- A narrow front cover between the door and the sloping control console of a robot's tower, with the front light in it.
- Datum: centre line y = 0, floor z = 0.
- The tower's front is an arc of 700 mm radius, foremost on the centre line. Side covers begin at y = ±220.
- The door's top edge is at z = 1007.5.
- Above, the console's sheet slopes back and up at 30°. Its outer face crosses the arc at z = 1069 on the centre line. It is welded to this cover.
- A curved rib, 6.35 mm thick with its underside at z = 1009, is welded behind.
- The light's diffuser, 15 mm high with its lower edge at z = 1021, follows the arc to y = ±202 and is glued in.
- Painted, seen from close by. 30 a year.

A single curve with straight vertical lines can be rolled from flat sheet, so no form tool is needed for 30 covers. The sheet is 1.9 mm DC01, laser cut first and rolled to the 700 mm arc.

It reaches to y = ±219, which leaves 1 mm to each side cover, and starts 1.5 mm above the door. Its upper edge follows the console's slope. The cover is therefore about 58 mm high in the middle and 78 mm at the ends, where the arc runs back under the rising console.

The light's slot is 404.4 × 15.6 mm, from z = 1020.7 to 1036.3, and gives the diffuser 0.3 mm above and below. A coat of 0.06 to 0.08 mm on each edge leaves 0.22 to 0.24 mm of that, more than a laser cut's tolerance of about 0.1 mm. With only 0.1 mm above and below, the paint would leave 0.02 to 0.04 mm, which that tolerance can use up. Under the slot remains a strip only 11.7 mm high. The rib lies right behind that strip, so it holds the curve there and keeps the edge along the door straight.

CAD program (build123d, mm):

```python
"""Brow."""

from functools import cache
from math import sqrt
from build123d import *

T2 = 1.9
BEND_R = 2  # inside radius of the covers' bends
UP = (0, 0, 1)
NOSE_X, NOSE_R = -308, 700
SEAM_Y = 220
FLANK_Y = 313
TOP_Z = 1182
RIDGE_X = -112
SLOPE = 30
BROW_Z = 1009
LIGHT_H, BROW_LIGHT_Z, BROW_LIGHT_Y = 15, 1021, 202
RETURN_X = -249


def block(x0, x1, y0, y1, z0, z1, mode=Mode.ADD):
    with Locations(((x0 + x1) / 2, (y0 + y1) / 2, (z0 + z1) / 2)):
        Box(abs(x1 - x0), abs(y1 - y0), abs(z1 - z0), mode=mode)


def folded(path, way, trim, thickness):
    """Bent sheet: the line path drawn out along way, trimmed by a solid, and thickened (a negative thickness: outward)."""
    faces = [piece for face in Shell.extrude(Wire(path.edges()), way).faces() for common in [face & trim] if common for piece in common.faces()]
    choices = sorted((Solid.thicken(Shell(faces), t) for t in (thickness, -thickness)), key=lambda solid: solid.volume)
    return choices[thickness < 0]


SLOPE_NORMAL = Vector(UP).rotate(Axis.Y, -SLOPE)
RIDGE = Vector(RIDGE_X, SEAM_Y, TOP_Z)


def nose_x(y, inset=0):
    return NOSE_X + NOSE_R - sqrt((NOSE_R - inset) ** 2 - y * y)


def nose_line(half_width, returns=False):
    with BuildLine() as line:
        arc = ThreePointArc((nose_x(half_width), -half_width), (NOSE_X, 0), (nose_x(half_width), half_width))
        if returns:
            Line(arc @ 0, (RETURN_X, -half_width))
            Line(arc @ 1, (RETURN_X, half_width))
            fillet(line.vertices().sort_by(Axis.X)[:2], BEND_R + T2)
    return line.line


@cache
def make_brow():
    with BuildPart() as trim:
        block(NOSE_X - 10, 0, -FLANK_Y, FLANK_Y, BROW_Z, TOP_Z)
        split(bisect_by=Plane(RIDGE - SLOPE_NORMAL * (T2 - 0.4), z_dir=SLOPE_NORMAL), keep=Keep.BOTTOM)
        block(NOSE_X - 10, 0, -BROW_LIGHT_Y - 0.2, BROW_LIGHT_Y + 0.2, BROW_LIGHT_Z - 0.3, BROW_LIGHT_Z + LIGHT_H + 0.3, Mode.SUBTRACT)  # with room for paint on its edges
    with BuildPart() as brow:
        add(folded(nose_line(SEAM_Y - 1), (0, 0, TOP_Z), trim.part, T2))
    return brow.part


result = make_brow()
```
